The flat stern of our boat's deck house is thin plastic and needs upright stiffeners inside. Three stand side by side, 165 mm apart, so we need six a year.

Measure from the sheer seam and from the aft face of the wooden doubler below. The doubler's top edge is 30 mm above the seam and 12 mm thick there. Against its front lies a horizontal plywood beam, 15 mm thick, its top flush with that edge; it can be cut to suit. The plastic's inner face starts 3.5 mm behind the doubler's aft face at seam height and leans forward 4.5 degrees. The deck's underside is about 380 mm up. Leave 3 mm to the plastic for an elastic bed.

Breaking seas press on the stern with 4.6 kPa. The air inside is damp.

Each post carries a strip 165 mm wide: 4.6 kPa over that width is 0.76 N/mm. Over a length of 332 mm this bends it with 10.5 N m. A spruce section 12 mm wide and 30 mm deep then sees about 6 MPa, so a light softwood is ample.

It is routed flat from a planed board and sealed. Both long edges lean at the stern's 4.5 degrees, which keeps the elastic bed at an even 3 mm.

The foot is stepped. Its aft part stands on the doubler's top edge, and a tenon 15 mm long and nearly 20 mm deep drops through the full thickness of the beam. The beam then holds the foot fore and aft, and the shoulder sets the height.

A round relief of 4.5 mm radius in the corner beside the tenon lets the shoulder sit down, where the cutter would leave a fillet. Cut up into the shoulder, it would take 9 mm of its 10.2 mm: the post would stand on a feather of wood 1.2 mm thick, which can crush or split off. So the relief lies in the tenon's aft face, its centre 4.5 mm below the shoulder; the shoulder stays whole, and the tenon is still 15.3 mm deep at its narrowest. The top stops 362 mm above the seam, short of the deck.

The model, in FreeCAD:

```python
"""Transom post. Stands on the doubler, and its tenon goes down into the beam."""

import math

import FreeCAD as App
import Part
from FreeCAD import Vector

FILM = 0.06
BOND = 3
TRANSOM_BOND = 3.5
TRANSOM_RAKE = 3
TRANSOM_DRAFT = 1.5
MEDIUM = 15
THICK = 18
STRINGER_T = 12
LAP_W = 60
TRANSOM_POST_D = 30
TRANSOM_POST_H = 362
HOUSING = 6
INSIDE_R = 4.5


def tan(angle):
    return math.tan(math.radians(angle))


def post_edge(height, depth):
    """How far ahead of the doubler's aft face a post is, `depth` inside the deck house's transom."""
    return height * tan(TRANSOM_DRAFT + TRANSOM_RAKE) - TRANSOM_BOND + depth


def post_profile(near, far):
    """x runs up from the seam, y forward."""
    low, aft = shoulder
    z = -STRINGER_T / 2
    outline = Part.makePolygon([
        Vector(low, aft, z),
        Vector(low, post_edge(low, near), z),
        Vector(TRANSOM_POST_H, post_edge(TRANSOM_POST_H, near), z),
        Vector(TRANSOM_POST_H, post_edge(TRANSOM_POST_H, far), z),
        Vector(low, post_edge(low, far), z),
        Vector(low - MEDIUM, post_edge(low, far), z),
        Vector(low - MEDIUM, aft, z),
        Vector(low - 2 * INSIDE_R, aft, z),
    ])
    # in the tenon's aft face, so that the shoulder stays whole
    relief = Part.Arc(
        Vector(low - 2 * INSIDE_R, aft, z),
        Vector(low - INSIDE_R, aft + INSIDE_R, z),
        Vector(low, aft, z),
    ).toShape()
    return Part.Face(Part.Wire(outline.Edges + [relief]))


shoulder = (LAP_W / 2 + FILM, THICK - HOUSING + FILM)
post = post_profile(BOND, BOND + TRANSOM_POST_D).extrude(Vector(0, 0, STRINGER_T))

result = post
Part.show(result)
```
